- Closes the mouth of a wound stator slot and separates the two coil sides in it, which belong to different phases on a 325 V link.
- Datum: motor axis, measured outward along the slot's centre line.
- Rotor surface at 17.1, iron bore at 17.5.
- Mouth: 2.7 wide at the end insulators. Between the slot liner's paper lips it is 2.78, widening to 2.9 at their backs, which lie at 20.5.
- Lane between finished coils: 2.6 at its narrowest.
- Lined slot bottom at 28.6.
- Coil sides are 30.2 long; the piece goes in endwise after winding.
- Winding about 130 °C, class F, then impregnated with resin.
- 36,000 a year.

Closing the mouth and parting the phases are both done by one cross-shaped strip, 30.2 mm long like the coil sides. I mould it in PPS-GF40, which insulates and keeps its shape at 130 °C.

The nose is 2.6 mm wide, so the 2.7 mm mouths of the end insulators guide it. It stops at radius 17.8, which is 0.3 mm behind the iron bore and 0.7 mm from the rotor. Shoulders 3.8 mm wide rest on the backs of the paper lips with about 0.45 mm each side, so the wedge can't drop into the gap.

The web is 1 mm thick at its root and reaches radius 28.3, just short of the slot bottom. In the 2.6 mm lane that leaves 0.8 mm a side, enough to slide past uneven wire. Nose and web taper by half a degree from a parting plane at the shoulders, so the tool opens straight.

CAD program (CadQuery, mm):

```python
"""Slot wedge. Slid in after winding: its nose shuts the mouth, its shoulders rest on the liner's lips, and its web parts the two phases.

Z = 0 is the inner face of the shoulders, 20.5 from the motor axis; Z points outward along the slot's centre line, and X runs along the slot."""

import cadquery as cq

SHEETS = 72
SHEET_T = 0.35
STACK_L = SHEETS * SHEET_T
CAP_T = 1.8
CAP_DRAFT = 0.5
SADDLE_R = 0.7
WEDGE_AT, WEDGE_W, WEDGE_T, WEDGE_NOSE_W, WEDGE_WEB_W, WEDGE_FROM, WEDGE_TO = 20.5, 3.8, 0.45, 2.6, 1, 17.8, 28.3
WEDGE_L = STACK_L + 2 * (CAP_T + SADDLE_R)

shoulders = cq.Workplane("XY").rect(WEDGE_L, WEDGE_W).extrude(WEDGE_T)
web = (
    cq.Workplane("XY")
    .workplane(offset=WEDGE_T)
    .rect(WEDGE_L, WEDGE_WEB_W)
    .extrude(WEDGE_TO - WEDGE_AT - WEDGE_T, taper=CAP_DRAFT)
)
nose = (
    cq.Workplane("XY")
    .rect(WEDGE_L, WEDGE_NOSE_W)
    .extrude(WEDGE_AT - WEDGE_FROM, taper=CAP_DRAFT)
    .mirror("XY")
)
wedge = shoulders.union(web).union(nose)

result = wedge
```
